The drive end of a servo motor needs its end shield: it carries the main bearing and is the face the customer bolts to. Measure from that mounting face, positive into the motor.

The customer's side is standard: pilot 110 h7, 5 mm high, and four 9 mm holes on a 145 mm circle in a 130 mm square. The housing meets it at 14 mm, with a 118 mm bore and four M6 screws at (35.2, 58.4) and quarter turns. The bearing is 52 × 15 mm and starts at 8 mm; a 2 mm plate with four M4 screws on a 63 mm circle clamps it from inside. A 40 × 7 mm lip seal starts at -3 mm.

The bearing brings 0.8 kN radially, and 20 N m passes from housing to mounting bolts. IP65, up to 100 °C, 4,000 a year.

A380 die casting pays at 4,000 a year; the fits, seating faces and screw holes are then machined. The bearing seat and the housing spigot are turned in one chucking, so the rotor runs true to the stator; pilot and seal bore follow.

The web is 4 mm thick, with four ribs on each side to carry the bearing load out to the rim. Pockets in the mounting face keep the rim from becoming a thick lump. At 100 °C the aluminium seat outgrows the steel bearing by about 0.04 mm, so the seat alone can't hold it. The hub therefore ends 0.25 mm short of the bearing's face, at 22.75 mm, for the plate to clamp the ring. A gap of 0.12 mm would be too little: a standard bearing may be 0.12 mm narrower than its 15 mm, and the plate would then rest on the hub and leave the ring loose. With the seat 14.75 ± 0.05 mm deep, even the narrowest bearing stands 0.07 mm proud when hot.

The M6 heads sink 6.3 mm, below the mounting face, so the customer's plate sits flat. For IP65 the spigot has a groove 2.1 mm wide for a 1.5 mm O-ring, squeezed to 1.15 mm.

The part in build123d (millimetres):

```python
"""Front shield."""

from functools import cache
from math import acos, atan2, cos, degrees, hypot, radians, sin, tan
from build123d import *

FRAME = 130
FLANGE = 14
TIE = (35.2, 58.4)  # M6 screws into the housing, one beside each mounting hole
TIE_BORE, TIE_SINK = 11, 6.3
STOCK = 0.4
CORE_DRAFT = 3
LEAD_IN, ROOT_RADIUS = 0.5, 0.6
PITCH = {3: 0.5, 4: 0.7, 5: 0.8, 6: 1, 8: 1.25}
CLEAR = {3: 3.4, 4: 4.5, 5: 5.5, 6: 6.6, 8: 9}
DRILL_POINT = 140
FRONT_BORE = 118
SPIGOT, SPIGOT_PLAY, SPIGOT_WALL = 5, 0.06, 3.5
GLAND_WIDTH = 2.1
GLAND_DEPTH = 1.15
GLAND_AT = 1.3
PILOT, PILOT_HEIGHT, PILOT_PLAY = 110, 5, 0.02  # 130 mm servo flange: pilot 110 h7, four holes of 9 on a 145 circle
MOUNT_CIRCLE, FLANGE_CORNERS = 145, 165
WEB, RIB = 4, 3.5
SKIN = 2.5
CORED_FROM = (57.5, 61.5)
MOUNT_BOSS = 14
TIE_BOSS = 14.5
POCKET_RIM, POCKET_RING, POCKET_FLOOR = 49.5, (28, 31), 3
RING_TOP, RIB_TOP, SEAL_BOSS = -4.5, -2.5, 23.6
SEAL = (24, 40, 7)  # radial lip seal
SEAL_AT, SEAL_STOP = -3, 37
FRONT_BEARING, FRONT_BEARING_AT = (25, 52, 15), 8  # 6205, locates the shaft
SEAT_PLAY = 0.015
HUB_WALL, BOSS = 4, 8.1
RETAINER_CIRCLE = 63
RETAINER_NIP = 0.25  # a 6205 may be 0.12 narrow; the seat's depth of 14.75 is held within 0.05
RETAINER_THREAD, RETAINER_DRILL = 9.5, 11.5
UP = (Align.CENTER, Align.CENTER, Align.MIN)


def turned(point, angle):
    c, s = cos(radians(angle)), sin(radians(angle))
    return (point[0] * c - point[1] * s, point[0] * s + point[1] * c, *point[2:])


def polar(radius, angle):
    return turned((radius, 0), angle)


def pinwheel(point):
    return [turned(point, 90 * k) for k in range(4)]


def lean(depth, angle=CORE_DRAFT):
    return depth * tan(radians(angle))


def outline(corners, plane=Plane.XY):
    """A face through corners (x, y) or (x, y, radius)."""
    points = [Vector(*c[:2]) for c in corners]
    rounds = []
    for before, corner, after, c in zip(points[-1:] + points, points, points[1:] + points, corners):
        u, v = (before - corner).normalized(), (after - corner).normalized()
        half, radius = acos(max(u.dot(v), -1)) / 2, c[2] if len(c) > 2 else 0
        rounds.append((corner + u * radius / tan(half), corner + (u + v).normalized() * radius * (1 / sin(half) - 1), corner + v * radius / tan(half)) if radius else (corner, None, corner))
    edges = []
    for (start, middle, end), (onward, _, _) in zip(rounds, rounds[1:] + rounds):
        edges += [Edge.make_three_point_arc(start, middle, end)] if middle is not None else []
        edges += [Edge.make_line(end, onward)] if (onward - end).length > 1e-6 else []
    with BuildSketch(plane) as face:
        add(Face(Wire(edges)))
    return face.sketch


def half_section(corners):
    """Corners (radius, z) of a turned shape."""
    return outline(corners, Plane.XZ)


@cache
def blind_thread(size, thread, drill):
    """What a tapped blind hole takes away, from z = 0 down."""
    core = (size - PITCH[size]) / 2
    with BuildPart() as hole:
        revolve(half_section([(0, 0), (size / 2, 0), (size / 2, -thread), (core, -thread), (core, -drill), (0, -drill - core / tan(radians(DRILL_POINT / 2)))]), Axis.Z)
    return hole.part


def inside_corners(part):
    """The edges where two faces of a casting meet in a sharp hollow."""
    sides = {}
    for face in part.faces():
        for edge in face.edges():
            sides.setdefault(edge, []).append(face.normal_at(edge @ 0.5))
    return ShapeList(edge for edge, normals in sides.items() if normals[0].cross(normals[-1]).dot(edge % 0.5) < -0.3)


def facing_down(points, z):
    return [Location((x, y, z), (180, 0, 0)) for x, y in points]


def facing_up(points, z):
    return [Location((x, y, z)) for x, y in points]


TIES = pinwheel(TIE)
MOUNT_HOLES = pinwheel(polar(MOUNT_CIRCLE / 2, 45))
RETAINER_HOLES = pinwheel((RETAINER_CIRCLE / 2, 0))


def spigot(bore, face, way):
    """The turned outside of a spigot with its O-ring groove, from its tip to the joint face."""
    r = (bore - SPIGOT_PLAY) / 2
    steps = [(r - LEAD_IN, SPIGOT), (r, SPIGOT - LEAD_IN), (r, GLAND_AT + GLAND_WIDTH), (bore / 2 - GLAND_DEPTH, GLAND_AT + GLAND_WIDTH),
             (bore / 2 - GLAND_DEPTH, GLAND_AT), (r, GLAND_AT), (r, 0)]
    return [(radius, face + way * height) for radius, height in steps]


def cored_counterbore(thickness, second_pin=1):
    """A shield screw's hole as cast, from z = 0 down. With second_pin -1 the narrow part is cored from the far side."""
    wide, narrow, floor, slope = TIE_BORE / 2 - STOCK, CLEAR[6] / 2 - STOCK, STOCK - TIE_SINK, lean(thickness - TIE_SINK, 4)
    upper, lower = (narrow, narrow - slope)[::second_pin]
    with BuildPart() as hole:
        revolve(half_section([(0, STOCK), (wide, STOCK), (wide - lean(TIE_SINK, 4), floor, 0.5), (upper, floor), (lower, -thickness - STOCK), (0, -thickness - STOCK)]), Axis.Z)
    return hole.part


def cored(face, depth):
    """What a core with draft leaves free above face."""
    with BuildPart() as core:
        extrude(face, depth)
        draft(core.faces().filter_by(Axis.Z, reverse=True), Plane(face), CORE_DRAFT)
    return core.part


def flange_pockets():
    """In the mounting face, between the pilot, the rim and the bosses of the screws."""
    with BuildSketch(Plane.XY.offset(-STOCK)) as pockets:
        Rectangle(FRAME - 2 * SKIN - 1, FRAME - 2 * SKIN - 1)
        Circle(MOUNT_CIRCLE / 2 + 4, mode=Mode.INTERSECT)
        Circle(CORED_FROM[0], mode=Mode.SUBTRACT)
        with Locations(*MOUNT_HOLES):
            Circle(MOUNT_BOSS / 2, mode=Mode.SUBTRACT)
        with PolarLocations(hypot(*TIE), 4, degrees(atan2(TIE[1], TIE[0]))):
            Circle(TIE_BOSS / 2, mode=Mode.SUBTRACT)
            Rectangle(TIE_BOSS, TIE_BOSS / 2, align=(Align.MAX, Align.CENTER), mode=Mode.SUBTRACT)
        fillet(pockets.vertices(), 1.3)
    return pockets.sketch


FRONT_SEAT = (FRONT_BEARING[1] + SEAT_PLAY) / 2
FRONT_HUB_TOP = FRONT_BEARING_AT + FRONT_BEARING[2] - RETAINER_NIP
SEAL_FLOOR = SEAL_AT + SEAL[2]
FRONT_SEAT_CUT = [(FRONT_SEAT + LEAD_IN, FRONT_HUB_TOP), (FRONT_SEAT, FRONT_HUB_TOP - LEAD_IN), (FRONT_SEAT, FRONT_BEARING_AT), (SEAL_STOP / 2, FRONT_BEARING_AT), (SEAL_STOP / 2, SEAL_FLOOR)]
SEAL_CUT = [(SEAL[1] / 2 + LEAD_IN, SEAL_AT), (SEAL[1] / 2, SEAL_AT + 2 * LEAD_IN), (SEAL[1] / 2, SEAL_FLOOR), (SEAL_STOP / 2, SEAL_FLOOR)]
PILOT_CUT = [((PILOT - PILOT_PLAY) / 2 - 2 * LEAD_IN, -PILOT_HEIGHT), ((PILOT - PILOT_PLAY) / 2, 2 * LEAD_IN - PILOT_HEIGHT), ((PILOT - PILOT_PLAY) / 2, 0)]


@cache
def front_shield_casting():
    web, top, tip = POCKET_FLOOR + WEB, FRONT_HUB_TOP + STOCK, FLANGE + SPIGOT + STOCK
    inner, outer = POCKET_RING
    seal, stop, seat = SEAL[1] / 2 - STOCK, SEAL_STOP / 2 - STOCK, FRONT_SEAT - STOCK
    hub, wall, pilot, rim = FRONT_SEAT + HUB_WALL, FRONT_BORE / 2 - SPIGOT_WALL, PILOT / 2 + STOCK, FRONT_BORE / 2 + STOCK
    with BuildPart() as shield:
        with BuildSketch(Plane.XY.offset(FLANGE + STOCK)):
            Rectangle(FRAME, FRAME)
            Circle(FLANGE_CORNERS / 2, mode=Mode.INTERSECT)
        extrude(amount=-FLANGE - 2 * STOCK, taper=1.5)
        Cylinder(pilot, 3 * FLANGE, mode=Mode.SUBTRACT)
        revolve(half_section([
            (stop - lean(4), FRONT_BEARING_AT + STOCK), (stop, SEAL_FLOOR - STOCK), (seal - lean(7), SEAL_FLOOR - STOCK, 0.5), (seal, SEAL_AT),
            (SEAL_BOSS, SEAL_AT, 0.5), (SEAL_BOSS + lean(6, 4), POCKET_FLOOR, 1), (inner - lean(7.5, 4), POCKET_FLOOR, 1), (inner, RING_TOP, 0.8),
            (outer, RING_TOP, 0.8), (outer + lean(8, 4), POCKET_FLOOR, 1.5), (POCKET_RIM - lean(8, 4), POCKET_FLOOR, 1.5), (POCKET_RIM, -PILOT_HEIGHT, 0.5),
            (pilot, -PILOT_HEIGHT), (pilot + lean(5), 0), (rim + lean(5), FLANGE), (rim, tip),
            (wall, tip), (wall - lean(12), web, 1.5), (hub + lean(16), web, 1.5), (hub, top),
            (seat, top), (seat - lean(15, 2.5), FRONT_BEARING_AT + STOCK, 0.6)]), Axis.Z)
        for angle in range(45, 360, 90):
            with BuildSketch(Plane.XY.offset(POCKET_FLOOR + 1).rotated((0, 0, angle))):
                with Locations(((outer + POCKET_RIM) / 2, 0)):
                    Rectangle(POCKET_RIM - outer + 2, RIB + 1)
            extrude(amount=RIB_TOP - POCKET_FLOOR - 1, taper=4)
            with BuildSketch(Plane.XY.offset(web - 1).rotated((0, 0, angle - 45))):
                with Locations(((hub + wall) / 2 + 1, 0)):
                    Rectangle(wall - hub, RIB + 0.5)
            extrude(amount=FLANGE - web, taper=CORE_DRAFT)
        with Locations(*facing_up(RETAINER_HOLES, web - 1)):
            Cone(BOSS / 2 + lean(17, 1.5), BOSS / 2, top - web + 1, align=UP)
        with Locations(*facing_down(TIES, 0)):
            add(cored_counterbore(FLANGE), mode=Mode.SUBTRACT)
        with Locations(*facing_up(MOUNT_HOLES, -STOCK)):
            Cone(CLEAR[8] / 2 - STOCK, CLEAR[8] / 2 - STOCK - lean(FLANGE, 2.5), FLANGE + 2 * STOCK, align=UP, mode=Mode.SUBTRACT)
        fillet(inside_corners(shield.part), ROOT_RADIUS)
        add([cored(face, FLANGE - WEB) for face in flange_pockets().faces()], mode=Mode.SUBTRACT)
    return shield.part


with BuildPart() as shield:
    add(front_shield_casting())
    revolve(half_section([(0, SEAL_AT), *SEAL_CUT[:-1], *reversed(FRONT_SEAT_CUT), (40, FRONT_HUB_TOP), (40, 30), (0, 30)]), Axis.Z, mode=Mode.SUBTRACT)
    revolve(half_section([(50, FLANGE + SPIGOT), *spigot(FRONT_BORE, FLANGE, 1), (FRAME, FLANGE), (FRAME, 30), (50, 30)]), Axis.Z, mode=Mode.SUBTRACT)
    revolve(half_section([*PILOT_CUT, (FRAME, 0), (FRAME, -PILOT_HEIGHT)]), Axis.Z, mode=Mode.SUBTRACT)
    with Locations(*facing_down(TIES, 0)):
        CounterBoreHole(CLEAR[6] / 2, TIE_BORE / 2, TIE_SINK, FLANGE)
    with Locations(*facing_down(MOUNT_HOLES, 0)):
        Hole(CLEAR[8] / 2, FLANGE)
    with Locations(*facing_up(RETAINER_HOLES, FRONT_HUB_TOP)):
        add(blind_thread(4, RETAINER_THREAD, RETAINER_DRILL), mode=Mode.SUBTRACT)

result = shield.part
```
